A display arm has a bright diagonal plate across the back of its forearm, which also ties the central column to the box below. Measured from the wrist's centre, z runs up, x across and y toward the palm side.

- Upper seat: a recess 4.6 across in a bracket, its floor at y −2, at x −17.5, z −89.
- Lower seat: the flat back of the box at y −8, at x 28.5, z −178.
- At both, a 2.2 mm thread-forming screw comes from the palm side and reaches 4.5 mm past the seat.
- Room: inside the outer struts, within a radius of 30 at z −55 that grows to 50 at z −190; outside the column, whose foot has a radius of 17.5.
- Load: a hand that grabs it pushes sideways with 10 N.
- It is touched often, indoors, and must not scratch.
- Yearly need: 20,000.

I want one piece that looks like formed metal and needs no paint, so it is copper-coloured ABS, injection moulded with a curved parting. The 2.2 mm plate lies on a cone whose axis is 8 mm toward the palm. Its outer radius grows from 29.5 to 43.5 mm, which keeps it between column and struts.

Two cored posts reach the seats. They are 4.4 mm across at the foot and widen toward the plate for draft, with 1.75 mm pilots for the screws. The upper post is the longer, about 15.5 mm. If it took the whole 10 N alone, the moment would be 155 N mm on a modulus of 8.2 mm³, or 19 MPa, about half of what ABS bears.

Hands meet the edges, so they are rounded by 0.7 mm outside and 0.5 mm along most of the inside. The upper tip is about 3 mm wide seen from the back, and a finger can reach behind it, where a sharp inner edge would scratch. The 0.5 mm round can't follow the tip's small corners, because the plate's side meets its inner face at only about 28° there. So a bead with ball ends, 2 mm across, buries that edge, like the rolled edge of a metal sheet. It stands up to about 1 mm proud of the tip, and the mould's parting follows its widest line.

The part in FreeCAD (millimetres):

```python
"""Band. Two cored posts carry it, one on the column's bracket and one on the slide box."""

import math

import FreeCAD as App
import Part
from FreeCAD import Vector

SCREWS = {2.2: (1.75, 4.4, 2.4, 4.2, 1.8), 2.9: (2.3, 5.6, 3.1, 5.5, 2.4)}  # thread-forming screws: pilot, boss, clearance hole, head across and high
SHORT_SCREW = 6.5
THREAD_L = 4.5
BAND_CONE = (8, (29.5, -52), (43.5, -196))  # the band lies on a cone about this y, through these radii and heights
BAND_EDGE = [(-21.3, -55, 1), (-19.5, -69, 50), (-8, -92.5, 150), (7, -121, 150), (25, -153, 80), (37, -184, 5), (20, -191, 5), (-8, -143, 150), (-25.8, -99, 30), (-24.5, -56, 1)]  # x, z, radius
BAND_EDGE_R = 0.7
BAND_INNER_R = 0.5  # on the edges of its inner face, but for the one across the upper tip
TIP_BEAD, TIP_BEAD_D = [(-24.2, -6.6, -56.1), (-21.4, -10, -55.7)], 2  # it buries that edge: the middles of its ball ends
BAND_T, BAND_POSTS = 2.2, [(-17.5, -89), (28.5, -178)]
BOX_HALF = 8  # depth of each half


def outline(corners):
    """A flat face in x and z through corners (x, z, radius)."""
    points = [Vector(x, 0, z) for x, z, radius in corners]
    bends = []  # start, middle and end of the arc at each corner
    for i, (x, z, radius) in enumerate(corners):
        p = points[i]
        if not radius:
            bends.append((p, p, p))
            continue
        a = (points[i - 1] - p).normalize()
        b = (points[(i + 1) % len(points)] - p).normalize()
        half = a.getAngle(b) / 2
        reach = radius / math.tan(half)
        middle = p + (a + b).normalize() * (radius / math.sin(half) - radius)
        bends.append((p + a * reach, middle, p + b * reach))
    edges = []
    for i in range(len(corners)):
        following = (i + 1) % len(corners)
        start, middle, end = bends[following]
        edges.append(Part.LineSegment(bends[i][2], start).toShape())
        if corners[following][2]:
            edges.append(Part.Arc(start, middle, end).toShape())
    return Part.Face(Part.Wire(edges))


def prism(face, y0, y1):
    """A face in x and z, drawn out from y0 to y1."""
    return face.translated(Vector(0, y0, 0)).extrude(Vector(0, y1 - y0, 0))


def post(place, d, y0, y1, taper):
    """A round post toward the back, d across at y0, narrowing by the taper."""
    x, z = place
    length = y0 - y1
    end_r = d / 2 - length * math.tan(math.radians(taper))
    return Part.makeCone(d / 2, end_r, length, Vector(x, y0, z), Vector(0, -1, 0))


BRACKET_SEAT = THREAD_L - SHORT_SCREW  # y at which a boss stands in its recess in a bracket


def plate_cone(cone, grow):
    """The cone that the plate lies on; its seam is turned away from the plate."""
    y, (r0, z0), (r1, z1) = cone
    corners = [(0, z0), (r0 + grow, z0), (r1 + grow, z1), (0, z1), (0, z0)]
    profile = Part.Face(Part.makePolygon([Vector(r, y, z) for r, z in corners]))
    return profile.revolve(Vector(0, y, 0), Vector(0, 0, 1), 360)


def gold_plate(cone, edge, side, thick):
    """A curved plate on the back (side -1) or the palm side (1)."""
    plate = plate_cone(cone, 0).common(prism(outline(edge), cone[0], side * 60))
    return plate.cut(plate_cone(cone, -thick))


def round_bar(start, end, d):
    """A round bar with ball ends, from the middle of one ball to that of the other."""
    start, end = Vector(*start), Vector(*end)
    way = end - start
    bar = Part.makeCylinder(d / 2, way.Length, start, way)
    return bar.multiFuse([
        Part.makeSphere(d / 2, start, way, -90, 0, 360),
        Part.makeSphere(d / 2, end, way, 0, 90, 360),
    ])


def large_faces(shape):
    """The two largest faces, the outer one first."""
    faces = sorted(shape.Faces, key=lambda f: f.Area)[-2:]
    return sorted(faces, key=lambda f: f.CenterOfMass.y)


pilot, boss = SCREWS[2.2][:2]
feet = list(zip(BAND_POSTS, (BRACKET_SEAT, -BOX_HALF)))
stems = [post(place, boss, y, -40, -0.6).common(plate_cone(BAND_CONE, -BAND_T / 2)) for place, y in feet]
cores = [post(place, pilot, y, -40, 0.6).common(plate_cone(BAND_CONE, -BAND_T - 1)) for place, y in feet]
square_tipped = [(*BAND_EDGE[0][:2], 0), *BAND_EDGE[1:-1], (*BAND_EDGE[-1][:2], 0)]

band = gold_plate(BAND_CONE, square_tipped, -1, BAND_T)
inner = large_faces(band)[1]
band = band.makeFillet(BAND_INNER_R, sorted(inner.Edges, key=lambda e: e.CenterOfMass.z)[:-1])
band = band.common(prism(outline(BAND_EDGE), BAND_CONE[0], -60)).removeSplitter()  # rounds the tip
band = band.makeFillet(BAND_EDGE_R, large_faces(band)[0].Edges)
band = band.fuse(round_bar(*TIP_BEAD, TIP_BEAD_D))
band = band.multiFuse(stems).removeSplitter()
for core in cores:
    band = band.cut(core)

result = band
Part.show(result)
```
